At the far end of a stage's ball screw, this support guides a bearing 32 outside and 9 wide that has to slide along as screw and aluminium base grow apart by 0.15 mm. Taken from the screw's axis, the base's seats lie 28 below between shoulders 99 apart, with one M5 thread a side at x ±41.5 and 6 mm dowels at x ±34, all 8 in front of the stage's end plate. Two end-stop buffers are screwed to its inner face with M4 at (±19, 20) and push with 3,840 N together; the end plate, solid and right behind it, has M4 screws at (±10, 19) and should take that push. A year's need is 1,000, fitted without shims.

Nothing here may hold the bearing lengthwise, so the bore is plain and runs right through: 32 wide and 16 long for a bearing of 9, far more than the 0.15 of growth asks.

Two foot screws alone shouldn't face the buffers' push. The back is flat, with two M4 threads 10 deep, and the end plate's screws draw it tight against that plate before the feet are tightened. For this the dowel holes are 6.07: enough play to move back, yet the bearing stays in line within a few hundredths.

It is milled from 6061-T6 plate, with feet and bore in one set-up so that the 28 mm height holds. The feet are 16 high and 98.6 across, clear of the shoulders by 0.2 a side. The tower leaves 8 of wall at the bearing's sides and top, with a 6 mm radius where it meets the feet.

The part in build123d (millimetres):

```python
"""Floating housing.

x runs across from the screw's axis, y from the inner face toward the end plate, and z up from the base's underside:
the screw's axis is at z = 48 and the base's seats are at z = 20.
"""

import math
from build123d import *

PITCH = {3: 0.5, 4: 0.7, 5: 0.8, 6: 1.0}
CLEARANCE = {4: 4.5, 5: 5.5, 6: 6.6}
DRILL_POINT = 140
MOUTH = 0.3  # chamfer at tapped and reamed holes
LEAD_IN = 0.5  # chamfer at seats and pilots
EDGE = 0.5  # chamfer round the inner face and the back
AXIS_Z = 48
SEAT_Z = 20
RAIL_X = 42
RAIL_W = 15
SHOULDER_X = RAIL_X + RAIL_W / 2
BEARING_D = 32
FLOATING_T = 16
SUPPORT_X, SUPPORT_Z, SUPPORT_CORNER, SUPPORT_FOOT = 24, 72, 3, 16
SUPPORT_PLAY, SUPPORT_ROOT_R = 0.2, 6  # a side between the rail shoulders, which only lead a support to its dowels
BACK_SCREW, BACK_THREAD = (10, 67), 10  # two M4 draw the floating support against the far plate, which takes its buffers' thrust
FOOT_SCREW_X = 41.5
FOOT_DOWEL_X = 34
FOOT_DOWEL_D = 6
FLOATING_PLAY = 0.07  # round the floating support's dowels, so that it can be drawn against the far plate
BUFFER_AT = (19, 68)
BUFFER_THREAD = 10


def both(*points):
    """Each point and its mirror image in x."""
    return [(side * x, v) for x, v in points for side in (-1, 1)]


FLOATING_FEET = both((FOOT_SCREW_X, FLOATING_T / 2))
FLOATING_DOWELS = both((FOOT_DOWEL_X, FLOATING_T / 2))
CENTRE = [(0, AXIS_Z)]


def facing_motor(y):
    return Plane((0, y, 0), x_dir=(1, 0, 0), z_dir=(0, -1, 0))


def facing_far(y):
    return Plane((0, y, 0), x_dir=(-1, 0, 0), z_dir=(0, 1, 0))


def facing_up(z, y=0):
    return Plane((0, y, z))


def on(face, points):
    return [face.location * Pos(*point) for point in points]


ALONG = (0, 1, 0)


def outline(corners):
    """A face through the corners (x, y, radius)."""
    with BuildSketch() as sketch:
        Polygon(*[corner[:2] for corner in corners], align=None)
        for radius in sorted({corner[2] for corner in corners} - {0}):
            places = {(round(x, 3), round(y, 3)) for x, y, r in corners if r == radius}
            fillet([v for v in sketch.vertices() if (round(v.X, 3), round(v.Y, 3)) in places], radius)
    return sketch.sketch


def symmetric(half):
    """A face from the corners of its right half, listed from bottom to top."""
    return outline(half + [(-x, y, radius) for x, y, radius in reversed(half)])


def turned(points):
    """A solid of revolution about z through the points (diameter, z)."""
    with BuildPart() as body:
        with BuildSketch(Plane.XZ):
            Polygon(*[(d / 2, z) for d, z in points], align=None)
        revolve(axis=Axis.Z)
    return body.part


def drill_tip(d):
    return d / 2 / math.tan(math.radians(DRILL_POINT / 2))


def tap_drill_depth(size, thread):
    return thread + 3 * PITCH[size]


def tapped(size, thread):
    core, deep = size - PITCH[size], tap_drill_depth(size, thread)
    return turned([(0, 0), (size + 2 * MOUTH, 0), (size, -MOUTH), (size, -thread), (core, -thread), (core, -deep), (0, -deep - drill_tip(core))])


def plain(d, depth, mouth=MOUTH):
    return turned([(0, 0), (d + 2 * mouth, 0), (d, -mouth), (d, -depth), (0, -depth)])


def holes(hole, face, points):
    """Cuts the hole at each point of the face, in the part that is being built."""
    with Locations(*on(face, points)):
        add(hole, mode=Mode.SUBTRACT)


def support_outline():
    """A tower on two feet, which stand on the rail seats between their shoulders."""
    toe, instep = SHOULDER_X - SUPPORT_PLAY, SEAT_Z + SUPPORT_FOOT
    return symmetric([(toe - 0.8, SEAT_Z, 0), (toe, SEAT_Z + 0.8, 0), (toe, instep, 1), (SUPPORT_X, instep, SUPPORT_ROOT_R), (SUPPORT_X, SUPPORT_Z, SUPPORT_CORNER)])


with BuildPart() as housing:
    extrude(Plane.XZ * support_outline(), FLOATING_T, dir=ALONG)
    chamfer(housing.faces().filter_by(Axis.Y).edges(), EDGE)
    holes(plain(BEARING_D, FLOATING_T, LEAD_IN), facing_motor(0), CENTRE)
    holes(tapped(4, BUFFER_THREAD), facing_motor(0), both(BUFFER_AT))
    holes(tapped(4, BACK_THREAD), facing_far(FLOATING_T), both(BACK_SCREW))
    holes(plain(CLEARANCE[5], SUPPORT_FOOT), facing_up(SEAT_Z + SUPPORT_FOOT), FLOATING_FEET)
    holes(plain(FOOT_DOWEL_D + FLOATING_PLAY, SUPPORT_FOOT), facing_up(SEAT_Z + SUPPORT_FOOT), FLOATING_DOWELS)

result = housing.part
```
